- The needle of a panel meter, turned by only 2.5 µN m; 30,000 a year.
- Datum: the turning axis and the hub's seat, on a 4.7 mm square with 1 mm corners that stands 0.7 mm above the seat.
- A ribbon 0.2 mm wide already runs along the axis, so the hub must pass it sideways.
- The dial's face is 9.3 mm above the seat, cut away within 8.5 mm of the axis. Its ticks begin at 23 mm. A mask lies 11.5 mm above the seat.
- A fixed arm, 2.4 to 4.2 mm above the seat, has a notch that stops a 0.8 mm wide upright at a radius of 6.2 mm.
- Opposite the scale, a fixed leg stands 6.4 mm from the axis and reaches past the seat's height. Whatever points away from the blade swings past it.
- It is balanced with 28 mg wire coils, 2 mm long with a 1.05 mm bore, which slide about 1 mm.

Little torque means little mass, so the needle is one stamping of 0.2 mm aluminium 5052, painted black.

From the hub the blade runs out to 6.2 mm, rises through the notch, and runs on over the dial with 1.1 mm below it and 0.9 mm to the mask. Its upright is the 0.8 mm that the stops catch. Over the dial it tapers to 0.4 mm and ends at 24.5 mm, 1.5 mm into the ticks.

The hub is a square ring with a 4.8 mm hole, which keys it. A 1 mm slit at one corner lets it pass the ribbon with 0.4 mm on each side.

A tail and two side arms, 0.98 mm wide and 6 mm long from the axis, carry the weights. The tail ends 0.4 mm short of the leg. Painted, they still slide in the 1.05 mm bore. The bends are 0.3 mm inside, one and a half thicknesses.

The model, in CadQuery:

```python
"""Pointer."""

import cadquery as cq

CEMENT = 0.05  # play on the radius of a cemented seat
FROM_AXIS = (False, True, False)
RIM_Z = 5.7
RIM_WALL = 1
FLANGE_Z = RIM_Z + RIM_WALL
DIAL_SEAT = FLANGE_Z - 1
COIL_Z = 22
FORMER_H = 10
FORMER_WALL = 0.2
COIL_W, COIL_T = 2.6, 0.6  # width and thickness of the winding that turns the needle
FORMER_W = COIL_W + 2 * FORMER_WALL
PAD_WALL = 0.8
PAD_R = 1
PAD_W, PAD_Z = FORMER_W + 2 * (CEMENT + PAD_WALL), FORMER_H / 2 + COIL_T
DECK_H = 1.7
DIAL_T = 0.3
DIAL_NOTCH = 8.5
DIAL_Z = DIAL_SEAT - DIAL_T
POINTER_T, POINTER_BEND, POINTER_W, POINTER_TIP = 0.2, 0.3, 0.8, 0.4
POINTER_R, CRANK_R, POINTER_GAP = 24.5, 6.2, 1.1
POINTER_HUB, CROSS_R, CROSS_W = 5.9, 6, 0.98
HUB_SLIT, HUB_SLIT_ANGLE = 1, 135  # from the blade; the ribbon passes through it as the pointer goes in
POINTER_Z = PAD_Z + DECK_H
CRANK_H = COIL_Z - POINTER_Z - DIAL_Z + POINTER_GAP + POINTER_T / 2
POINTER_START = PAD_W / 2 + 0.3


def pointer_strip():
    """A strip bent along a centre line in XZ."""
    r = POINTER_BEND + POINTER_T / 2
    path = (
        cq.Workplane("XZ")
        .moveTo(POINTER_START, POINTER_T / 2)
        .lineTo(CRANK_R - r, POINTER_T / 2)
        .tangentArcPoint((r, r))
        .lineTo(CRANK_R, CRANK_H - r)
        .tangentArcPoint((r, r))
        .lineTo(POINTER_R, CRANK_H)
    )
    return (
        cq.Workplane("YZ", origin=(POINTER_START, 0, POINTER_T / 2))
        .rect(POINTER_W, POINTER_T)
        .sweep(path)
    )


def rounded_plate(width, radius):
    return cq.Workplane().rect(width, width).extrude(POINTER_T).edges("|Z").fillet(radius)


def pointer_cross():
    """Hub that keys on the 4.7 mm square, slit at one corner; tail and side arms."""
    tail = cq.Workplane().box(CROSS_R, CROSS_W, POINTER_T, centered=FROM_AXIS).translate((-CROSS_R, 0, 0))
    arms = cq.Workplane().box(CROSS_W, 2 * CROSS_R, POINTER_T, centered=(True, True, False))
    slit = (
        cq.Workplane()
        .box(CROSS_R, HUB_SLIT, POINTER_T, centered=FROM_AXIS)
        .rotate((0, 0, 0), (0, 0, 1), HUB_SLIT_ANGLE)
    )
    return (
        rounded_plate(POINTER_HUB, PAD_R + (POINTER_HUB - PAD_W) / 2)
        .union(tail)
        .union(arms)
        .cut(rounded_plate(PAD_W + 2 * CEMENT, PAD_R))
        .cut(slit)
    )


def pointer_blade(tip):
    """From the hub to x = tip; it tapers over the dial."""
    edge = [(POINTER_START, -POINTER_W / 2), (tip - POINTER_R + DIAL_NOTCH, -POINTER_W / 2), (tip, -POINTER_TIP / 2)]
    return cq.Workplane().polyline(edge + [(x, -y) for x, y in reversed(edge)]).close()


pointer = (
    pointer_strip()
    .intersect(pointer_blade(POINTER_R).extrude(2 * CRANK_H))
    .union(pointer_cross())
)

result = pointer
```
